A cabinet is stacked from welded steel modules, 395 x 360 mm outside with 2 mm walls. This part finishes a module's open top so that the next one can be bolted on and sealed. Datum: module centre, x forward.

- Sits on the walls' cut edge.
- Eight M5 screws point down from the module above, at x 0 and ±184.5, y 0 and ±167 (none at the centre). They may stand 0.5 mm off. Their nuts, 11.8 mm across, go on from below.
- Washers 13 mm across and 1 mm thick carry the upper module; foam tape fills the gap between them.
- A filter collar, 328 x 264 mm, hangs through, centred at x -6.5.
- Fittings above need open space: 6 mm across at (117.5, 165) and 17.4 mm across at (135.5, 160).
- Load: 2.2 kN downward, from weight and 10 kPa of suction.
- 1,200 a year.

The part has to be a flat, airtight landing with a large hole, so it is one ring, laser cut from 5 mm S235. Four welded strips would add corner joints under the seal.

It measures 395 x 360 mm and covers the full wall edge, where it is welded. The window of 347 x 312 mm passes the collar with 3 mm to spare at the rear, and leaves a land of 24 mm for nuts and tape. On one side a notch runs out to y 171, from x 109.5 to 147.5, to clear the two fittings; 9 mm of land remains there.

The eight holes are 6.5 mm, which gives an M5 screw 0.75 mm each way.

Each screw position carries about 275 N, some 12 mm in from the wall. Spread over 37 mm of plate that is 21 MPa. The 5 mm therefore serves stiffness: the tape must stay pressed between screws up to 184.5 mm apart.

The part in build123d (millimetres):

```python
"""Joint flange, centred on the module, with its underside on z = 0.

REAR, MID_X, JOINT_SCREWS and PASSAGE count x from the cabinet's origin, 7.5 in front of the module's centre.
"""

from build123d import *

WALL = 2  # shells and doors bear 10 kPa
WIDTH, DEPTH = 360, 395
REAR = -205
MID_X = REAR + DEPTH / 2
INNER_D = DEPTH - 2 * WALL
INNER_W = WIDTH - 2 * WALL
FLANGE_W, FLANGE_T, FLANGE_HOLE = 22, 5, 6.5  # the flange lies on its shell's cut edge
JOINT_SCREWS = [(MID_X + i * (INNER_D - FLANGE_W) / 2, j * (INNER_W - FLANGE_W) / 2) for i in (-1, 0, 1) for j in (-1, 0, 1) if i or j]
PASSAGE = (102, 140, 171)  # notch in the joint flanges: from x, to x, out to y


def shifted(points, by):
    return [(u + by[0], v + by[1]) for u, v in points]


def span(u0, u1, v0, v1, mode=Mode.ADD):
    """A rectangle in the open sketch, by its edges."""
    with Locations(((u0 + u1) / 2, (v0 + v1) / 2)):
        Rectangle(abs(u1 - u0), abs(v1 - v0), mode=mode)


def circles(points, d, mode=Mode.ADD):
    """A pattern of circles in the open sketch."""
    with Locations(*points):
        Circle(d / 2, mode=mode)


t = FLANGE_T
hole = FLANGE_HOLE
over = WALL

with BuildSketch() as window:
    Rectangle(INNER_D - 2 * FLANGE_W, INNER_W - 2 * FLANGE_W)
    span(PASSAGE[0] - MID_X, PASSAGE[1] - MID_X, 0, PASSAGE[2])
    fillet(window.vertices(), 5)
with BuildPart() as piece:
    with BuildSketch():
        RectangleRounded(INNER_D + 2 * over, INNER_W + 2 * over, WALL + over)
        add(window.sketch, mode=Mode.SUBTRACT)
        circles(shifted(JOINT_SCREWS, (-MID_X, 0)), hole, Mode.SUBTRACT)
    extrude(amount=t)

result = piece.part
```
